A figure's head stands on a slim steel neck tube, 28 mm outside with a 2 mm wall. I need the piece at the top of that tube to which the head is fixed.

The plastic shells of neck and head lie on its top face. Three M5 studs come down through them on a 25 mm radius, at 90, 210 and 330 degrees, and reach 6 mm below that face. There's no way to get a nut underneath. A cable and its plug pass up the middle and need 20 mm. The neck shell around it is 96 mm across inside. Worst load: someone pushes the head sideways with 80 N, 137 mm above the top face. We make 150 robots a year.

With no access from below, the studs need threads in the piece itself. They reach in by 6 mm, so I make it 6 mm plate, tapped M5 right through: 1.2 diameters of thread in steel.

The push makes 80 × 137 = 11 N m. On three studs at 25 mm radius, the worst one pulls with about 11,000 / 37.5 = 290 N, which is light work for M5.

S235 welds to the steel tube. The disc is 70 mm across, so each thread has 7.5 mm of metal outside it, and the shells get a broad seat inside a neck of 96. Between the tube and the threads there is 8.5 mm for the weld. The 20 mm bore passes the plug.

It is laser cut, and tapped only after welding, so that heat and spatter can't spoil the threads.

CAD program (OpenSCAD, mm):

```openscad
// Neck flange.

$fn = 96;

plate = 6;

neck_screws = [90, 210, 330];  // angles on the screw circle
neck_screw_r = 25;
neck_screw_d = 5;
neck_bore = 20;
neck_flange_d = 70;

module flange() {
    linear_extrude(plate)
        difference() {
            circle(d = neck_flange_d);
            for (a = neck_screws)
                rotate(a) translate([neck_screw_r, 0]) circle(d = neck_screw_d);
            circle(d = neck_bore);
        }
}

flange();
```
